Please design the piece that bolts a servo motor to its machine and holds the fixed bearing. The mounting face is zero; positive is toward the motor.

Machine side: 130 square, pilot 110 h7 in a recess 6 deep, four 9 holes on a 145 circle at 45°. Motor side: a housing face at 12, bore 121, with four M6 threads on a 135 circle, the first at 31.4°, counterclockwise as seen from the motor. The bolt heads at the corners need access from behind.

The bearing is 62 x 16, from 4.5 to 20.5. A plate behind it is drawn forward by three M4 screws on a 72.5 circle, at 90°, 210° and 330°. They start in a seal retainer that fills an 86 recess from -5 to 2 and centres in a 56 bore.

The bearing brings 690 N radial and 380 N axial; torque peaks at 28.6 N m. The joint to the housing must be watertight. Winding ends begin at 18, outside radius 41. Yearly need: 10,000.

The main faces are concentric and the part is needed 10,000 times a year, which suits an A380 die casting turned from both sides. The bearing bore, pilot and spigot are the faces that matter.

A lip 2.5 thick, bored 56, gives the outer ring a 3 wide shoulder. The hub ends at 20.2, short of the bearing's 20.5, so the plate clamps the ring and not the hub. Three bosses on the hub carry the M4 screws.

Solid, the pilot would be 12 thick radially and prone to porosity. A groove cored from behind leaves walls near 4, and six ribs tie hub to spigot across it. The corners drop to ears 7 thick, which gives the machine bolts their room.

The M6 heads sink 6.7 into the front, leaving 5.3 under them. The spigot, 120.97 across and 5 long, carries an O-ring groove that leaves 1.15 for 1.5 cord.

The part in FreeCAD (millimetres):

```python
"""Front flange."""

import FreeCAD as App
import Part
from FreeCAD import Vector
from math import acos, atan2, cos, degrees, hypot, radians, sin, sqrt, tan

CLEARANCE = {3: 3.4, 4: 4.5, 6: 6.6}
LEAD_IN, EDGE_BREAK = 0.5, 0.3
CAST_STOCK, CAST_WALL, CAST_FILLET = 0.6, 4, 1
OUTER_DRAFT, INNER_DRAFT = 1.5, 3
SPIGOT_PLAY = 0.03
FRAME, LAND = 130, 84
NOTCH_RADIUS = 10
TIE_CIRCLE = 135
TIE_ANGLE = 31.4
TIE_THREAD = 6
SPIGOT_LENGTH, SPIGOT_WALL = 5, 3.5
GLAND_DEPTH = 1.15
GLAND_WIDTH = 2
GLAND_START = 2
FLANGE_THICK, EAR_THICK, CORNER_D, CORNER_BLEND = 12, 7, 163, 10
PILOT_D, PILOT_HEIGHT = 110, 5
MOUNT_CIRCLE, MOUNT_HOLE = 145, 9
TIE_COUNTERBORE, TIE_SEAT = 12, 6.7
RECESS_D, RECESS_FLOOR = 86, 2
LIP_BORE = 56
FLANGE_WEB, FLANGE_RIB, FLANGE_RIB_TOP, FLANGE_BOSS = 5.5, 3, 12, 10.5
CORE_GROOVE_R, CORE_GROOVE_WIDTH, CORE_GROOVE_FLOOR = 49, 4, -1  # cores out the pilot
CORNER_CORE_D, CORNER_CORE_AT = 8, (36.2, 54.6)
LAND_CORE_R, LAND_CORE_WIDTH, LAND_CORE_ANGLES = 63, 2.8, (14, 26)
RETAINER_CIRCLE = 72.5
RETAINER_THREAD = 4
FRONT_BEARING = (30, 62, 16, 9.5, 9)  # 6206
FRONT_BEARING_AT = 4.5
BEARING_PLAY = 0.01
PLATE_DRAW = 0.3
PLATE_AT = FRONT_BEARING_AT + FRONT_BEARING[2]
FRONT_SEAT = 121


def slope(degrees):
    return tan(radians(degrees))


def polar(r, degrees):
    return r * cos(radians(degrees)), r * sin(radians(degrees))


TIES = [polar(TIE_CIRCLE / 2, TIE_ANGLE + 90 * k) for k in range(4)]
MOUNTS = [polar(MOUNT_CIRCLE / 2, 45 + 90 * k) for k in range(4)]
RETAINER_SCREWS = [polar(RETAINER_CIRCLE / 2, 90 + 120 * k) for k in range(3)]


def outline(points, place):
    """A wire through corners (u, v), or (u, v, radius) where the corner is rounded."""
    corners = [place(*p[:2]) for p in points]
    count = len(points)
    starts, middles, ends = [], [], []
    for i, p in enumerate(points):
        corner = corners[i]
        if len(p) == 2:
            starts.append(corner)
            middles.append(None)
            ends.append(corner)
            continue
        radius = p[2]
        before = (corners[i - 1] - corner).normalize()
        after = (corners[(i + 1) % count] - corner).normalize()
        half = before.getAngle(after) / 2
        bisector = (before + after).normalize()
        starts.append(corner + before * (radius / tan(half)))
        middles.append(corner + bisector * (radius / sin(half) - radius))
        ends.append(corner + after * (radius / tan(half)))
    edges = []
    for i in range(count):
        if middles[i] is not None:
            edges.append(Part.Arc(starts[i], middles[i], ends[i]).toShape())
        edges.append(Part.LineSegment(ends[i], starts[(i + 1) % count]).toShape())
    return Part.Wire(edges)


def turned(points):
    """A round shape from its half section (r, z)."""
    face = Part.Face(outline(points, lambda r, z: Vector(r, 0, z)))
    return face.revolve(Vector(0, 0, 0), Vector(0, 0, 1), 360)


def arc(centre, r, start, end, z):
    """A level arc between two angles."""
    points = []
    for angle in (start, (start + end) / 2, end):
        x, y = polar(r, angle)
        points.append(Vector(centre[0] + x, centre[1] + y, z))
    return Part.Arc(*points).toShape()


def frame_wire(inset, z):
    """The square frame with turned corners, blended into the sides."""
    half, r, blend = FRAME / 2 - inset, CORNER_D / 2 - inset, CORNER_BLEND - inset
    reach = r - blend
    angle = degrees(acos((half - blend) / reach))
    y = sqrt(reach ** 2 - (half - blend) ** 2)
    side_r, side_angle = hypot(half, y), degrees(atan2(y, half))
    edges = []
    for a in (0, 90, 180, 270):
        edges += [
            Part.LineSegment(Vector(*polar(side_r, a - side_angle), z), Vector(*polar(side_r, a + side_angle), z)).toShape(),
            arc(polar(reach, a + angle), blend, a, a + angle, z),
            arc((0, 0), r, a + angle, a + 90 - angle, z),
            arc(polar(reach, a + 90 - angle), blend, a + 90 - angle, a + 90, z),
        ]
    return Part.Wire(edges)


def notch_wire(x, y, inset, z):
    """A rounded square around (x, y)."""
    h, r = FRAME / 4 - inset, NOTCH_RADIUS - inset
    return outline([(x - h, y - h, r), (x + h, y - h, r), (x + h, y + h, r), (x - h, y + h, r)],
                   lambda u, v: Vector(u, v, z))


def slot_wire(start, end, inset, z):
    """A slot along the land core circle."""
    h = LAND_CORE_WIDTH / 2 - inset
    return Part.Wire([
        arc((0, 0), LAND_CORE_R + h, start, end, z),
        arc(polar(LAND_CORE_R, end), h, end, end + 180, z),
        arc((0, 0), LAND_CORE_R - h, end, start, z),
        arc(polar(LAND_CORE_R, start), h, start + 180, start + 360, z),
    ])


def spigot_profile(bore, face, way):
    """A spigot with its O-ring groove, from the joint face to its end."""
    r, floor = (bore - SPIGOT_PLAY) / 2, bore / 2 - GLAND_DEPTH
    steps = [(r, 0), (r, GLAND_START), (floor, GLAND_START), (floor, GLAND_START + GLAND_WIDTH), (r, GLAND_START + GLAND_WIDTH),
             (r, SPIGOT_LENGTH - EDGE_BREAK), (r - EDGE_BREAK, SPIGOT_LENGTH)]
    return [(x, face + way * z) for x, z in steps]


def radial_rib(r0, r1, root, top, thick, angle):
    """A drafted rib along a radius, thick at its top."""
    flare = abs(top - root) * slope(INNER_DRAFT)
    wire = outline([(-thick / 2 - flare, root), (thick / 2 + flare, root), (thick / 2, top, 1), (-thick / 2, top, 1)],
                   lambda u, v: Vector(r0, u, v))
    rib = Part.Face(wire).extrude(Vector(r1 - r0, 0, 0))
    return rib.rotated(Vector(0, 0, 0), Vector(0, 0, 1), angle)


FLANGE_HUB_END = PLATE_AT - PLATE_DRAW
FRONT_BORE_R = (FRONT_BEARING[1] + BEARING_PLAY) / 2
FLANGE_FACE = [(RECESS_D / 2 + EDGE_BREAK, -PILOT_HEIGHT), (PILOT_D / 2 - LEAD_IN, -PILOT_HEIGHT), (PILOT_D / 2, LEAD_IN - PILOT_HEIGHT), (PILOT_D / 2, 0), (CORNER_D / 2 + 1, 0)]
FLANGE_RECESS = [(RECESS_D / 2 + EDGE_BREAK, -PILOT_HEIGHT), (RECESS_D / 2, EDGE_BREAK - PILOT_HEIGHT), (RECESS_D / 2, RECESS_FLOOR),
                 (LIP_BORE / 2 + EDGE_BREAK, RECESS_FLOOR), (LIP_BORE / 2, RECESS_FLOOR + EDGE_BREAK), (LIP_BORE / 2, FRONT_BEARING_AT)]
FLANGE_BORE = [(FRONT_BORE_R + LEAD_IN, FLANGE_HUB_END), (FRONT_BORE_R, FLANGE_HUB_END - LEAD_IN), (FRONT_BORE_R, FRONT_BEARING_AT), (LIP_BORE / 2, FRONT_BEARING_AT)]
FLANGE_SPIGOT = spigot_profile(FRONT_SEAT, FLANGE_THICK, 1)


def front_flange_casting():
    s, f = CAST_STOCK, CAST_FILLET
    back, spigot_end, hub_end = FLANGE_THICK + s, FLANGE_THICK + SPIGOT_LENGTH + s, FLANGE_HUB_END + s
    spigot_inside, hub_r = FRONT_SEAT / 2 - SPIGOT_WALL, FRONT_BORE_R + CAST_WALL
    groove_in, groove_out = CORE_GROOVE_R - CORE_GROOVE_WIDTH / 2, CORE_GROOVE_R + CORE_GROOVE_WIDTH / 2
    flange = Part.makeLoft([frame_wire(0, -s), frame_wire((back + s) * slope(OUTER_DRAFT), back)], True, True)
    # Corner notches leave the four ears
    at = (LAND + FRAME / 2) / 2
    inset = (back - EAR_THICK) * slope(INNER_DRAFT)
    flange = flange.cut([Part.makeLoft([notch_wire(x, y, 0, back), notch_wire(x, y, inset, EAR_THICK)], True, True)
                         for x in (-at, at) for y in (-at, at)])
    # Pilot, spigot and bearing hub
    flange = flange.fuse(Part.makeCylinder(PILOT_D / 2 + s, PILOT_HEIGHT, Vector(0, 0, -PILOT_HEIGHT - s)))
    flange = flange.fuse(Part.makeCylinder(FRONT_SEAT / 2 + s, spigot_end - back, Vector(0, 0, back)))
    flange = flange.fuse(Part.makeCylinder(hub_r + 0.8, hub_end - FLANGE_WEB, Vector(0, 0, FLANGE_WEB))).removeSplitter()
    flange = flange.cut(turned([(hub_r, hub_end), (hub_r + 0.8, FLANGE_WEB, 2 * f), (groove_in - 0.4, FLANGE_WEB, f), (groove_in, CORE_GROOVE_FLOOR, f),
                                (groove_out, CORE_GROOVE_FLOOR, f), (groove_out + 0.4, FLANGE_WEB - 2, f), (spigot_inside - 0.3, FLANGE_WEB - 2, 1.5 * f),
                                (spigot_inside + 0.4, hub_end)]))
    # Bosses for the retainer screws, and six ribs
    height = hub_end - FLANGE_WEB + 1
    for x, y in RETAINER_SCREWS:
        flange = flange.fuse(Part.makeCone(FLANGE_BOSS / 2, FLANGE_BOSS / 2 - height * slope(INNER_DRAFT), height, Vector(x, y, FLANGE_WEB - 1)))
    for k in range(6):
        flange = flange.fuse(radial_rib(hub_r - 1, groove_in - 1.5, FLANGE_WEB - 1, FLANGE_RIB_TOP, FLANGE_RIB, 60 * k))
        flange = flange.fuse(radial_rib(groove_in - 1.5, spigot_inside + 1, CORE_GROOVE_FLOOR - 0.5, FLANGE_RIB_TOP - 2, FLANGE_RIB - 0.5, 60 * k))
    flange = flange.removeSplitter()
    # Cores in the corners that have no screw, and at both ends of each land
    floor = CAST_WALL + 1
    inset = (back - floor) * slope(INNER_DRAFT)
    core_r, core_angle = hypot(*CORNER_CORE_AT), degrees(atan2(CORNER_CORE_AT[1], CORNER_CORE_AT[0]))
    first, last = LAND_CORE_ANGLES
    cores = []
    for k in range(4):
        x, y = polar(core_r, core_angle + 90 * k)
        cores.append(Part.makeCone(CORNER_CORE_D / 2 - inset, CORNER_CORE_D / 2, back - floor, Vector(x, y, floor)))
        for start in (90 * k + first, 90 * k - last):
            end = start + last - first
            cores.append(Part.makeLoft([slot_wire(start, end, 0, back), slot_wire(start, end, inset, floor)], True, True))
    return flange.cut(cores)


far = FRAME
flange = front_flange_casting()
flange = flange.cut(turned([(0, -far), (far, -far), (far, 0), *FLANGE_FACE[-2::-1], *FLANGE_RECESS[1:], (0, FRONT_BEARING_AT)]))
flange = flange.cut(turned([(far, far), (far, FLANGE_THICK), *FLANGE_SPIGOT, (CORE_GROOVE_R, FLANGE_SPIGOT[-1][1]), (CORE_GROOVE_R, FLANGE_HUB_END),
                            *FLANGE_BORE, (0, FRONT_BEARING_AT), (0, far)]))
mount_hole = turned([(0, 0), (MOUNT_HOLE / 2 + EDGE_BREAK, 0), (MOUNT_HOLE / 2, EDGE_BREAK), (MOUNT_HOLE / 2, EAR_THICK + 1), (0, EAR_THICK + 1)])
tie_hole = turned([(0, 0), (TIE_COUNTERBORE / 2, 0), (TIE_COUNTERBORE / 2, TIE_SEAT), (CLEARANCE[TIE_THREAD] / 2, TIE_SEAT),
                   (CLEARANCE[TIE_THREAD] / 2, FLANGE_THICK + 1), (0, FLANGE_THICK + 1)])
holes = [mount_hole.translated(Vector(x, y, 0)) for x, y in MOUNTS]
holes += [tie_hole.translated(Vector(x, y, 0)) for x, y in TIES]
holes += [Part.makeCylinder(CLEARANCE[RETAINER_THREAD] / 2, 2 * far, Vector(x, y, -far)) for x, y in RETAINER_SCREWS]
flange = flange.cut(holes)

result = flange.removeSplitter()
Part.show(result)
```
